Frame of a 13.5 kg magnet drill, and what people lift it by. Datum in mm: base's rear x 0, centreline y 0, workpiece z 0.

- Base: top z 38; M6 at (21, 0), (117.5, ±14); 25 mm strap passes above it. Leads rise from it at (70, 0), (90, 0), (80, 20).
- Rods: 16 mm, x 136, y ±33; M6 at z 69, 237. Their 81 mm slide travels 70.
- Feed shaft: x 97.5, z 158, along y; 34 x 20 bushes from y -43.5 and 22.5; 58 x 7 bearing from y -54.
- Idler pin: 10 mm, x 41.2, z 165.9.
- Gear motor: 42 x 114, x 12.1, z 170, from y -51; its 42 x 56 plate takes M4 at 32 x 44 about the same axis.
- Gear cover (x, z): M5 at (-18, 171), (134, 121.5), (62, 203.5).
- Panel, y -43: (8, 52), (91, 52), (91, 102), (8, 117).
- Controller: holes 64 x 40 about (49.5, 79.2).
- Earth screw: M4 at (28, 110), inside the far wall.
- Tank: M4 at (108, 235), (108, 251).
- Glands: PG11, M16.

Loads: 2,440 N couple on the rods, 2,000 N at the feed shaft. 1,500 yearly.

One casting keeps rods, feed shaft and base in line and encloses the wiring. I choose A356 aluminium, sand cast and milled: the hollow shape needs cores, and 1,500 a year suits sand tooling.

One core forms the wiring box and the feed motor's room, with 6 mm walls round the box. A second forms the open front channel. Outer sides lean 1.2 degrees or more for draft, and most milled faces carry 1.5 mm of stock.

The rods screw to mounts at top and bottom, with threads 19 mm deep. The mounts' inner faces are 151 mm apart, so an 81 mm slide stops after exactly 70 mm. The bush bore and the clutch bearing's seat are cut from the same side on one axis, which keeps the feed shaft true.

A slot 26 x 3 mm through the foot passes the strap. The handle is cast on as an arch over the sloping top, 24 mm wide, leaving about 45 mm for fingers.

CAD program (FreeCAD, mm):

```python
"""Body."""

import FreeCAD as App
import Part
from FreeCAD import Vector
from math import atan2, copysign, cos, degrees, hypot, radians, sin, sqrt, tan

PIN_FIT = 0.03  # holes for hardened dowels are reamed so much under
SHEET = 1.52
CAST_DRAFT = 1.2
STOCK = 1.5
M3_HOLE = 3.4
M6_HOLE = 6.6
BASE_H = 38
BASE_SCREWS = [(21, 0), (117.5, -14), (117.5, 14)]
STROKE = 70
ROD_X = 136
ROD_Y = 33
ROD_D = 16
ROD_FLAT = 1.5
LUG_Z = (76, 101, 131, 157)
ROD_SCREWS = [(y, z) for y in (-ROD_Y, ROD_Y) for z in (69, 237)]
MOUNT_X, MOUNT_Y = ROD_X - ROD_D / 2 + ROD_FLAT, (24, 40)
MOUNT_Z = [(61, LUG_Z[0]), (LUG_Z[3] + STROKE, 248)]  # their inner faces stop the slide
FEED_X = 97.5
FEED_Z = 158
FEED_RISE = 8
FEED_M = 1.25
WHEEL_N = 60
IDLER_N = 31
PINION_N = 16
FEED_AT = (FEED_X, FEED_Z)
IDLER_AT, FEED_MOTOR_AT = [(FEED_X - a * cos(radians(FEED_RISE)), FEED_Z + a * sin(radians(FEED_RISE)))
                           for a in (FEED_M * (WHEEL_N + IDLER_N) / 2, FEED_M * (WHEEL_N + 2 * IDLER_N + PINION_N) / 2)]
FEED_D = 30
FEED_BUSH_D = 34
THRUST_Y = -44
THRUST_SEAT_D = 42.5
PLATE_SIZE = (42, 56)
PLATE_Y = -51
PLATE_HOLES = (32, 44)
JOINT_Y, PANEL_Y, BOX_Y, HUB_FACE, HANGER_Y, FLOOR_Z, BOX_WALL = -54, -43, 40, 43, -52 + SHEET, 47, 6
SLOPE = 20
SLOPE_Z = 214
GLAND_X = (-4, 22)
GLAND_Y = -37
GLAND_SINK = 1.6
BOX_SHAPE = [(-6, 47, 10), (3, 35), (136, 35), (136, 140), (-6, 140)]
PANEL_PAD = [(-5, 48, 8), (2, 39.5, 5), (102, 39.5, 8), (102, 140), (-5, 140)]
GEAR_SHAPE = [(-27, 130, 22), (97, 111.5, 60), (145, 111.5, 6), (145, 204, 45), (66, 212, 60), (-27, 212, 22)]
HANDLE_SHAPE = [(-17, 200), (-6, 200), (-11, 222, 20), (-10, 263, 12), (90, 288, 13), (92, 250, 15), (70, 232), (110, 232), (108, 264),
                (89, 301.5, 10), (-20, 278.5, 12), (-22, 232, 60)]
PANEL_SHAPE = [(3, 47, 6), (96, 47, 6), (96, 106.5, 6), (3, 123, 6)]
PANEL_SCREWS = [(8, 52), (91, 52), (91, 102), (8, 117)]
STRAP_X, STRAP_H, CHANNEL_X, CHANNEL_W = (26, 52), 3, 103, 68
COVER_SCREWS = [(-18, 171), (134, 121.5), (62, 203.5)]
HANGERS = [(108, 235), (108, 251)]
BOARD_AT = (49.5, 79.2)
BOARD_GRID = (64, 40)
EARTH_AT = (28, 110)
BOARD_SINK = 6.72
EARTH_Y = 31
COVER_TAP = 10
HANGER_TAP = 12
ROD_TAP = 19
STOP_X = 118.5
IDLER_PIN = (10, 26.5)
FEED_MOTOR_HOLE = (43, 32)
PANEL_PILOT = (2.8, 13)
GLAND_SEAT = 27
BEARINGS = {"6005": (25, 47, 12), "608": (8, 22, 7), "629": (9, 26, 8), "6001": (12, 28, 8), "6809": (45, 58, 7)}
SEATS = {name: (outside - 0.015, width) for name, (_, outside, width) in BEARINGS.items()}  # N7 in aluminium
RELIEFS = {"608": 17, "629": 20, "6001": 22, "6809": 54}
UP = Vector(0, 0, 1)


def outline(corners):
    """A shape through corners (x, y) or (x, y, radius), counter-clockwise.

    Each corner becomes its centre, its radius (negative in a hollow) and the inward normals of its two sides.
    """
    points = [Vector(c[0], c[1], 0) for c in corners]
    normals = [UP.cross((b - a).normalize()) for a, b in zip(points, points[1:] + points[:1])]
    shape = []
    for i, (x, y, *radius) in enumerate(corners):
        n0, n1 = normals[i - 1], normals[i]
        r = copysign(radius[0], n0.cross(n1).z) if radius else 0
        middle = (n0 + n1).normalize()
        shape.append((points[i] + middle * (r / middle.dot(n0)), r, n0, n1))
    return shape


def oblong(x0, x1, y0, y1, radius=None):
    return [(x, y, radius) if radius else (x, y) for x, y in ((x0, y0), (x1, y0), (x1, y1), (x0, y1))]


def disc(at, radius):
    return [(Vector(at[0], at[1], 0), radius)]


def block(x, y, z):
    """A box between the given pairs."""
    return Part.makeBox(abs(x[1] - x[0]), abs(y[1] - y[0]), abs(z[1] - z[0]), Vector(min(x), min(y), min(z)))


def corner_points(shape, inset=0, z=0):
    """Start, middle and end of each corner at height z, with the sides moved in."""
    points = []
    for centre, radius, n0, n1 in shape:
        middle = (n0 + n1).normalize()
        if radius:
            points.append([centre - n * (radius - inset) + UP * z for n in (n0, middle, n1)])
        else:
            points.append([centre + middle * (inset / middle.dot(n0)) + UP * z] * 3)
    return points


def cap(points):
    """The flat face inside the corner points."""
    edges = []
    for (start, middle, end), following in zip(points, points[1:] + points[:1]):
        if (end - start).Length > 1e-6:
            edges.append(Part.Arc(start, middle, end).toShape())
        if (following[0] - end).Length > 1e-6:
            edges.append(Part.LineSegment(end, following[0]).toShape())
    return Part.Face(Part.Wire(edges))


def drafted(shape, z0, z1, inset):
    """A solid on the shape, with flat and conical sides that lean in by inset from z0 to z1."""
    low, high = corner_points(shape, 0, z0), corner_points(shape, inset, z1)
    faces = [cap(low), cap(high)]
    for i, (centre, radius, n0, n1) in enumerate(shape):
        if radius:
            turn = atan2(n0.cross(n1).z, n0.dot(n1))
            side = Part.LineSegment(low[i][0], high[i][0]).toShape()
            faces.append(side.revolve(centre, UP * copysign(1, turn), abs(degrees(turn))))
        if (low[i][0] - low[i - 1][2]).Length > 1e-6:
            side = [low[i - 1][2], low[i][0], high[i][0], high[i - 1][2], low[i - 1][2]]
            faces.append(Part.Face(Part.makePolygon(side)))
    shell = Part.makeShell(faces)
    if shell.Volume < 0:
        shell.reverse()
    return Part.makeSolid(shell)


def prism(shape, z0, z1, lean=0, edge=0):
    """The shape carried from z0 to z1, narrowing by the draft angle lean, with its far edge rounded."""
    height = abs(z1 - z0)
    bottom = min(z0, z1)
    inset = height * tan(radians(lean))
    if len(shape) == 1:
        centre, radius = shape[0]
        if not lean:
            solid = Part.makeCylinder(radius, height, centre + UP * bottom)
        elif z1 > z0:
            solid = Part.makeCone(radius, radius - inset, height, centre + UP * bottom)
        else:
            solid = Part.makeCone(radius - inset, radius, height, centre + UP * bottom)
    elif lean:
        solid = drafted(shape, z0, z1, inset)
    else:
        solid = cap(corner_points(shape, 0, bottom)).extrude(UP * height)
    if edge:
        end = min(solid.Faces, key=lambda face: abs(face.CenterOfMass.z - z1))
        solid = solid.makeFillet(edge, end.Edges)
    return solid


def slab(shape, near, far, edges=(0, 0), lean=CAST_DRAFT):
    """A shape in x and z, carried from the parting plane y = 0 to both sides."""
    halves = [prism(shape, 0, -y, lean, edge).rotated(Vector(0, 0, 0), Vector(1, 0, 0), 90)
              for y, edge in zip((near, far), edges) if y]
    return halves[0].fuse(halves[1]).removeSplitter() if len(halves) == 2 else halves[0]


def bores(places, d, depth):
    """Holes that run from each place, a point and a direction."""
    return [Part.makeCylinder(d / 2, depth, point, way) for point, way in places]


def near(points, y):
    return [(Vector(x, y, z), Vector(0, 1, 0)) for x, z in points]


def far(points, y):
    return [(Vector(x, y, z), Vector(0, -1, 0)) for x, z in points]


def level(points, z):
    return [(Vector(x, y, z), Vector(0, 0, -1)) for x, y in points]


def grid(size, at=(0, 0)):
    return [(at[0] + i * size[0] / 2, at[1] + j * size[1] / 2) for i in (-1, 1) for j in (-1, 1)]


def edges_where(body, test):
    found = []
    for edge in body.Edges:
        first, last = edge.FirstParameter, edge.LastParameter
        if all(test(edge.valueAt(first + t * (last - first))) for t in (0, 0.5, 1)):
            found.append(edge)
    return found


def centred(size, radius, at=(0, 0)):
    return oblong(at[0] - size[0] / 2, at[0] + size[0] / 2, at[1] - size[1] / 2, at[1] + size[1] / 2, radius)


def slope(x, below=0):
    """A point of the body's sloping top."""
    return x, SLOPE_Z + x * tan(radians(SLOPE)) - below


GLAND_UP = Vector(-sin(radians(SLOPE)), 0, cos(radians(SLOPE)))
GLANDS = [Vector(x, GLAND_Y, slope(x)[1]) - GLAND_UP * GLAND_SINK for x in GLAND_X]
GLAND_THREADS = [(18.6, 1.411), (16, 1.5)]  # PG11 and M16


def body_outside():
    """The casting's outer form, with stock on the sole and on the faces that are milled."""
    gear_back = [(x, y, max(radius, 12)) for x, y, radius in GEAR_SHAPE]  # room for the rounded edge
    gear = slab(outline(GEAR_SHAPE), JOINT_Y - STOCK, 0).fuse(slab(outline(gear_back), 0, 42, (0, 8)))
    top = [(-17, 180), (136, 180), (136, 267), (103, 267, 9), (*slope(93), 12), (*slope(-17), 9)]
    gland_pad = [(-17, 190), (48, 190), (*slope(38), 6), (*slope(-17), 9)]
    body = slab(outline(BOX_SHAPE), -BOX_Y, BOX_Y, (5, 5))
    for part in (
            slab(outline(PANEL_PAD), PANEL_Y, 0, (2.5, 0)),
            gear,
            slab(outline(top), -47, 42, (6, 6)),
            slab(outline(gland_pad), -53, 0, (3, 0)),  # under the glands
            slab(outline(HANDLE_SHAPE), -12, 12, (4.5, 4.5)),
            slab(disc(FEED_MOTOR_AT, 32), 0, 75, (0, 6), 2.5),  # round the feed motor
            slab(disc(FEED_AT, 21.9), 0, HUB_FACE + STOCK),
            slab(outline(oblong(100, 115, 222, 258, 5)), HANGER_Y - STOCK, 0)):  # under the bottle's bracket
        body = body.fuse(part).removeSplitter()
    body = body.makeFillet(2.5, edges_where(body, lambda p: p.z > 110 and abs(p.y - PANEL_Y) < 0.01))
    return body.makeFillet(3, edges_where(body, lambda p: 38 < p.y < 43
                                          and 28 < hypot(p.x - FEED_MOTOR_AT[0], p.z - FEED_MOTOR_AT[1]) < 31))


def panel_window(rim=3, pad=5, rounding=1.5):
    """The opening behind the panel, with a rim that goes round the pads of the panel's screws."""
    window = []
    for (centre, radius, n0, n1), screw in zip(outline(PANEL_SHAPE), PANEL_SCREWS):
        screw = Vector(screw[0], screw[1], 0)
        reach = pad + rounding
        h0, h1 = [(screw - centre).dot(n) + radius - rim - rounding for n in (n0, n1)]
        before = screw - n0 * h0 - n0.cross(UP) * sqrt(reach ** 2 - h0 ** 2)
        after = screw - n1 * h1 + n1.cross(UP) * sqrt(reach ** 2 - h1 ** 2)
        a, b = (before - screw).normalize(), (after - screw).normalize()
        window += [(before, rounding, n0, a), (screw, -pad, a, b), (after, rounding, b, n1)]
    return window


def body_room():
    """The core for the wiring box and the feed motor, with its prints."""
    back = CHANNEL_X - BOX_WALL
    gear_room = [(-20, 136, 15), (back, 118, 4), (*slope(back, 11), 4), (*slope(-20, 9), 15)]
    gland_room = [(-12, 194, 3), (34, 202, 3), (*slope(32, 9.5), 3), (*slope(-12, 9.5), 3)]
    return (
        slab(outline(oblong(0.5, back, FLOOR_Z, 150, 4)), BOX_WALL + PANEL_Y, BOX_Y - BOX_WALL, (3, 3), 0)
        .fuse(slab(outline(gear_room), -42, 36, (3, 3), 0))
        .fuse(slab(outline(gland_room), -47.5, 0, (2, 0), 0))
        .cut(slab(disc(FEED_AT, 22), -60, 60, lean=0))
        .cut(slab(disc(EARTH_AT, 6), EARTH_Y - BOX_Y, 0, lean=5).translated(Vector(0, BOX_Y, 0)))
        .cut(slab(disc(IDLER_AT, 10), 0, FEED_MOTOR_HOLE[1] - 1, lean=2).translated(Vector(0, JOINT_Y, 0)))
        .fuse(slab(disc(FEED_MOTOR_AT, 26), 0, 69, (0, 3)))
        .fuse(slab(disc(FEED_MOTOR_AT, FEED_MOTOR_HOLE[0] / 2 - 1), -80, 0))
        .fuse(slab(panel_window(), -45, 0).translated(Vector(0, -30, 0)))
        .removeSplitter()
    )


def body_front():
    """The core for the rack's channel and the feed shaft's bore; it leaves the rod mounts and the foot."""
    front = slab(outline(oblong(CHANNEL_X, 140, FLOOR_Z, 260, 3)), -CHANNEL_W / 2, CHANNEL_W / 2, (2.5, 2.5), 0)
    for y in (-26, 26):
        front = front.cut(slab(disc(FEED_AT, 22), -14, 14, lean=0).translated(Vector(0, y, 0)))
    front = front.fuse(slab(outline(oblong(117, 175, 25, 277)), -47.5, 47))
    for side in (-1, 1):
        for z0, z1 in ((MOUNT_Z[0][0], MOUNT_Z[0][1] + STOCK), (MOUNT_Z[1][0] - STOCK, MOUNT_Z[1][1])):
            front = front.cut(block((CHANNEL_X - 1, MOUNT_X + STOCK), [side * y for y in MOUNT_Y], (z0, z1)))
    foot = outline([(110, -30), (117, -30), (125, -20, 4), (125, 20, 4), (117, 30), (110, 30)])
    front = front.cut(prism(foot, 36.5, FLOOR_Z))
    return front.fuse(slab(disc(FEED_AT, FEED_D / 2 + 0.7), -70, 62, lean=0.2)).removeSplitter()


PLATE_SCREWS, BOARD_SCREWS = grid(PLATE_HOLES, FEED_MOTOR_AT), grid(BOARD_GRID, BOARD_AT)
PLATE_POCKET, LEAD_WINDOW = centred([s + 1 for s in PLATE_SIZE], 5, FEED_MOTOR_AT), oblong(65, 94, -6, 25, 5)

body = body_outside().cut(body_room()).cut(body_front())
body = body.common(block((-100, 250), (JOINT_Y, 150), (BASE_H, 400)))

cuts = [block(STRAP_X, (-60, 60), (BASE_H, BASE_H + STRAP_H)), prism(outline(LEAD_WINDOW), BASE_H, FLOOR_Z + 1)]
cuts += [block((95, 120), (HANGER_Y, JOINT_Y), (217, 263)), block((70, 125), (HUB_FACE, 50), (130, 186))]
cuts += [block((MOUNT_X, 135), (-42, 42), z) for z in ((55, 80), (222, 252))]
cuts += [block((STOP_X, 135), (-42, 42), z) for z in ((MOUNT_Z[0][1], 84), (219, MOUNT_Z[1][0]))]
cuts += [slab(outline(PLATE_POCKET), -5, 0, lean=0).translated(Vector(0, PLATE_Y, 0))]
for place, d, depth in (
        (level(BASE_SCREWS, FLOOR_Z), M6_HOLE, FLOOR_Z - BASE_H),
        (near([FEED_AT], JOINT_Y), *SEATS["6809"]),
        (near([FEED_AT], JOINT_Y), RELIEFS["6809"], 8),
        (near([FEED_AT], JOINT_Y), THRUST_SEAT_D, THRUST_Y - JOINT_Y),
        (near([FEED_AT], JOINT_Y), FEED_BUSH_D, HUB_FACE - JOINT_Y),
        (near([IDLER_AT], JOINT_Y), IDLER_PIN[0] - PIN_FIT, IDLER_PIN[1]),
        (near([FEED_MOTOR_AT], JOINT_Y), *FEED_MOTOR_HOLE),
        (near(PLATE_SCREWS, PLATE_Y), 4, 11),
        (near(COVER_SCREWS, JOINT_Y), 5, COVER_TAP),
        (near(HANGERS, HANGER_Y), 4, HANGER_TAP),
        (near(PANEL_SCREWS, PANEL_Y), *PANEL_PILOT),
        (far([EARTH_AT], BOX_Y), 4, BOX_Y - EARTH_Y),
        ([(Vector(MOUNT_X, y, z), Vector(-1, 0, 0)) for y, z in ROD_SCREWS], 6, ROD_TAP),
        ([(gland + GLAND_UP * 8, GLAND_UP * -1) for gland in GLANDS], GLAND_SEAT, 8),
        *[([(gland, GLAND_UP * -1)], d, 12) for gland, (d, _) in zip(GLANDS, GLAND_THREADS)],
        (far(BOARD_SCREWS, BOX_Y), M3_HOLE, BOX_WALL + 1)):
    cuts += bores(place, d, depth)
cuts += [Part.makeCone(BOARD_SINK / 2, 0, BOARD_SINK / 2, point, way) for point, way in far(BOARD_SCREWS, BOX_Y)]
for cut in cuts:
    body = body.cut(cut)

result = body.removeSplitter()
Part.show(result)
```
